Service face of a slide-in server power supply: it holds a fan and a mains inlet, and guards the fan. Datum: case's outer bottom left front corner, x right, y back, z up, in mm.
- Fan 40 square, centre x 21.9, z 20.4, face at y 2.3, hub 24.5 across. Four holes 32 apart, each with a rubber grommet of 4.8 neck and 0.8 groove.
- Inlet snaps into 18 x 24.6 at x 55.5, z 15.6; plug force 60 N.
- Lamp holder: 4 mm hole at x 48.7, z 35.9.
- Neighbours to join: left wall (inner face x 0.8), floor (top z 0.8), divider (right face x 43.8), right wall (inner face x 67.2, M2.5 screw at y 13, z 16.8, and a window 6 along y by 3.2 high at y 6.2, z 16.8, to be kept open).
- The divider's rib passes forward at x 43 to 43.8, z 11.4 to 29.4.
- A latch arm passes at z 37.4 to 38.2, x 56.6 to 66.9. When pressed it swings 3.1 to the left, where the panel's edge stops it.
- Warm exhaust air leaves through the guard.
- Quantity: 200,000 a year.

With this many holes and flanges at 200,000 a year, I stamp the panel in a progressive die from 0.8 mm galvanised steel, which also fits the grommets' grooves. It is tumbled afterwards to break the edges that hands touch.

The guard is a 21.2 mm disc on four curved spokes 1.6 mm wide. The disc lies in front of the fan's hub, where no air comes out. Each spoke ends in a pad with a keyhole, whose 4 mm mouth lets the grommet be pushed in sideways.

Only 1.1 mm of flat sheet is left on each side of the inlet, so flanges turn back right beside it. They meet the divider and the right wall, and others meet the floor and left wall, so that the plug's 60 N spreads. Three half-sheared pegs and a tapped collar locate and hold the right side.

The panel is open where the divider's rib comes through. Its top edge drops to z 37 on the right, which leaves the latch arm 0.4 mm.

The model, in CadQuery:

```python
"""Front panel. Fan guard, inlet and lamp holes, and flanges to both walls, to the floor and to the divider, which take the plug's force."""

import math
import cadquery as cq

WIDTH = 68
HEIGHT = 39.6
T = 0.8  # sheet thickness, and inside radius of the bends
R = 2 * T  # outside radius of the bends
RELIEF = 1
PANEL_Y = 17
WELD_Y = 9.5  # the panel's spot-welded flanges end here
PANEL_SCREW_RIGHT = (13, 16.8)
PEGS = [(4.4, 10.3), (4.4, 23.3), (4.4, 34.4)]
PEG_D = 2.2
PEG_H = 0.4
SIDE_WINDOW, SIDE_WINDOW_SIZE = (6.2, 16.8), (6, 3.2)
SCREW_D = 2.5
COLLAR_H = 0.9
FAN = 40
FAN_HOLES = 32
FAN_X = 21.9
FAN_Z = 20.4
GUARD_D, SPOKE_W, SPOKE_R, PAD_CORNER, PAD_R, PAD_IN, PAD_JAW = 21.2, 1.6, 9, 1.8, 2, 9.8, 14
KEYHOLE_W = 4  # the mouth through which a grommet is pushed in
GROMMET_NECK = 4.8
HANDLE_W = 2 * FAN_X
INLET_X = 55.5
INLET_Z = 15.6
INLET_CUT = (18, 24.6)
LAMP_X = 48.7
LAMP_Z = 35.9
LAMP_HOLE = 4
LAMP_NOTCHES = 7
SLOT_X, SLOT_Z = 53.5, 37


def front(y):
    """The plane at y with x and z as its axes; it extrudes to the front."""
    return cq.Workplane("XZ", origin=(0, y, 0))


def side(x):
    """The plane at x with y and z as its axes; it extrudes to the right."""
    return cq.Workplane("YZ", origin=(x, 0, 0))


def outline(*corners):
    """A polygon; a corner's third number is its radius."""
    sketch = cq.Sketch().polygon([c[:2] for c in (*corners, corners[0])])
    for u, v, radius in (c for c in corners if c[2:] and c[2]):
        sketch = sketch.vertices(cq.NearestToPointSelector((u, v, 0))).fillet(radius).reset()
    return sketch


def bend(start, along, corner, t=T, r=R):
    """A right-angled bend of thickness t and outside radius r, about the axis from start, bulging toward corner."""
    outer, inner = r * math.cos(math.radians(45)), (r - t) * math.cos(math.radians(45))
    return (
        cq.Workplane(cq.Plane(origin=start, xDir=corner, normal=along))
        .moveTo(inner, -inner)
        .lineTo(outer, -outer)
        .threePointArc((r, 0), (outer, outer))
        .lineTo(inner, inner)
        .threePointArc((r - t, 0), (inner, -inner))
        .close()
        .extrude(cq.Vector(*along).Length)
    )


def guard():
    """The fan guard about its middle: a disc, and four swept spokes to rounded pads with keyholes for the grommets."""
    edge, hole, rim, spoke = FAN_X - T - R, FAN_HOLES / 2, FAN / 2, PAD_IN + SPOKE_W / 2
    shoulder, root = [(edge, rim - PAD_CORNER, 0), (edge - 0.8, rim, PAD_R)], PAD_IN + SPOKE_W
    mouth = KEYHOLE_W / math.cos(math.radians(45)) / 2  # each side of the mouth lies so far above or below the diagonal
    skew = SPOKE_W * math.cos(math.radians(45))  # and each side of the spoke so far

    pad_outline = outline(
        (PAD_IN, hole), (PAD_IN, rim), (rim, rim), (rim, PAD_IN), (PAD_JAW + 1.4, PAD_IN, PAD_R), (PAD_JAW, PAD_JAW - mouth, 1),
        (hole + mouth / 2, hole - mouth / 2), (hole - mouth / 2, hole + mouth / 2), (root, root + mouth),
    )
    spoke_outline = outline(
        (root, hole), (PAD_IN, hole), (PAD_IN, PAD_IN + skew, SPOKE_R - SPOKE_W / 2),
        ((PAD_IN - skew) / 2, (PAD_IN + skew) / 2), ((PAD_IN + skew) / 2, (PAD_IN - skew) / 2),
        (root, root - skew, SPOKE_R + SPOKE_W / 2),
    )
    quarter = (
        cq.Workplane("XY").placeSketch(pad_outline).extrude(T)
        .cut(cq.Workplane("XY").center(hole, hole).circle(GROMMET_NECK / 2).extrude(T))
        .union(cq.Workplane("XY").placeSketch(spoke_outline).extrude(T))
    )

    plate = cq.Workplane("XY").circle(GUARD_D / 2).extrude(T)
    for angle in (0, 90, 180, 270):
        plate = plate.union(quarter.rotate((0, 0, 0), (0, 0, 1), angle))

    def pad_corner(e):
        return abs(e.Center().x) < spoke and abs(e.Center().y) > rim - 1

    def spoke_root(e):
        x, y = abs(e.Center().x), abs(e.Center().y)
        return math.hypot(x, y) < GUARD_D / 2 + 0.1 and min(x, y) > 1

    plate = plate.edges("|Z").filter(pad_corner).fillet(PAD_R)
    plate = plate.edges("|Z").filter(spoke_root).fillet(T / 2)
    limits = outline(*[(u * x, v * z, r) for u, v in ((1, 1), (-1, 1), (-1, -1), (1, -1)) for x, z, r in shoulder[::u * v]])
    return plate.intersect(cq.Workplane("XY").placeSketch(limits).extrude(T))


right, post, pad, top, foot = WIDTH - T - R, HANDLE_W + R, HANDLE_W - T - R, HEIGHT - T, T + R
z0, z1, z2, z3 = (FAN_Z + v for v in (PAD_CORNER - FAN / 2, -PAD_IN, PAD_IN, FAN / 2 - PAD_CORNER))

sheet = outline(
    (pad, z0), (pad + RELIEF, foot), (right, foot), (right, SLOT_Z), (SLOT_X, SLOT_Z, 0.4), (SLOT_X, top, 0.4),
    (pad + 1.5, top), (pad, z3), (pad, z2), (post, z2), (post, z1), (pad, z1),
)
panel = (
    front(T).placeSketch(sheet).extrude(T)
    .union(guard().rotate((0, 0, 0), (1, 0, 0), 90).translate((FAN_X, T, FAN_Z)))
    .cut(front(T).center(INLET_X, INLET_Z).rect(*INLET_CUT).extrude(T).edges("|Y").fillet(1.5))
    .cut(front(T).center(LAMP_X, LAMP_Z).circle(LAMP_HOLE / 2).extrude(T))
    .cut(front(T).center(LAMP_X, top).rarray(LAMP_NOTCHES, 1, 2, 1).rect(RELIEF, 2.6).extrude(T).edges("|Y").fillet(0.4))
)

for x, low, high in ((T, z0, z1), (T, z2, z3), (HANDLE_W, z1 + RELIEF, z2 - RELIEF)):
    flange = outline((R, low), (WELD_Y, low, 1), (WELD_Y, high, 1), (R, high))
    panel = panel.union(bend((x + R, R, low), (0, 0, high - low), (-1, -1, 0)))
    panel = panel.union(side(x).placeSketch(flange).extrude(T))

floor_flange = outline((pad + RELIEF, R), (right - RELIEF, R), (right - RELIEF, WELD_Y, 1), (pad + RELIEF, WELD_Y, 1))
panel = panel.union(bend((pad + RELIEF, R, foot), (right - pad - 2 * RELIEF, 0, 0), (0, -1, -1)))
panel = panel.union(cq.Workplane("XY", origin=(0, 0, T)).placeSketch(floor_flange).extrude(T))

side_flange = (
    side(WIDTH - R)
    .placeSketch(outline((R, foot), (PANEL_Y, foot, 1), (PANEL_Y, SLOT_Z, 1), (R, SLOT_Z)))
    .extrude(T)
    .cut(side(WIDTH - R).center(*SIDE_WINDOW).rect(*SIDE_WINDOW_SIZE).extrude(T).edges("|X").fillet(0.4))
)
panel = panel.union(bend((right, R, foot), (0, 0, SLOT_Z - foot), (1, -1, 0))).union(side_flange)

# tapped collar
collar = side(WIDTH - R - COLLAR_H).center(*PANEL_SCREW_RIGHT)
panel = panel.union(collar.circle((SCREW_D + T) / 2).extrude(COLLAR_H))
panel = panel.cut(
    side(WIDTH - R - COLLAR_H).center(*PANEL_SCREW_RIGHT).circle(SCREW_D / 2).extrude(2 * COLLAR_H)
)

# half-sheared pegs
panel = panel.union(side(WIDTH - T).pushPoints(PEGS).circle(PEG_D / 2).extrude(PEG_H))
panel = panel.cut(side(WIDTH - R).pushPoints(PEGS).circle(PEG_D / 2).extrude(PEG_H))

result = panel
```
